Fat runs down the inside of a gas grill's side walls. Below each wall lies a cabinet flange that must stay clean; further in is a grease tray. Design the piece that leads the fat across. Measure inward from the wall's inner face and up from the firebox's underside.

- The cabinet flange reaches 24 mm inward, just under the firebox.
- The tray's basin begins 38 mm inward, with its rim 7 mm below the underside.
- The wall is flat, and free for fixing, up to 46 mm.
- The front and back walls stand 340 mm apart.
- The nearest burner is a 16 mm tube, 109 mm inward and 41 mm up. Its flames slant upwards at 45° to both sides, one row towards the wall.
- Walls may reach 350 °C, with hot fat and salt.
- Two per grill, 200,000 a year.

A sloping roof over the flange does the job with one bend. The piece is 0.8 mm DC01, stamped, and enamelled once it is welded to the wall, because powder paint would not stand the wall's heat.

A 12 mm upright strip lies against the wall between 32 and 44 mm, inside the flat zone, and is spot-welded there. From its foot the sheet falls at 29° to an edge 52 mm inward and 3 mm up. That edge is 14 mm inside the tray's basin, so drips land in the tray even if they cling a little. It also stays 49 mm short of the burner's near side.

The length is 339 mm, which leaves 0.5 mm at each end between the front and back walls.

The part in CadQuery (millimetres):

```python
"""Grease deflector."""

from math import atan2, cos, pi, sin, tan
import cadquery as cq

SHEET = 0.8
FRONT_Y = -138
BACK_Y = 202
HEARTH_L = BACK_Y - FRONT_Y
DRIP_W, DRIP_Z, DRIP_LIP = 52, 32, 3

slope = atan2(DRIP_Z - DRIP_LIP, DRIP_W)
inner_z = DRIP_Z + SHEET * tan((pi / 2 - slope) / 2)

# Folded sheet: a sloping roof with an upright strip for the wall
result = (
    cq.Workplane("XZ")
    .polyline([
        (-DRIP_W, DRIP_LIP),
        (0, DRIP_Z),
        (0, DRIP_Z + 12),
        (-SHEET, DRIP_Z + 12),
        (-SHEET, inner_z),
        (-DRIP_W - SHEET * sin(slope), DRIP_LIP + SHEET * cos(slope)),
    ])
    .close()
    .extrude(HEARTH_L / 2 - 0.5, both=True)
    .edges(cq.selectors.NearestToPointSelector((0, 0, DRIP_Z)))
    .fillet(2 * SHEET)
    .edges(cq.selectors.NearestToPointSelector((-SHEET, 0, inner_z)))
    .fillet(SHEET)
)
```
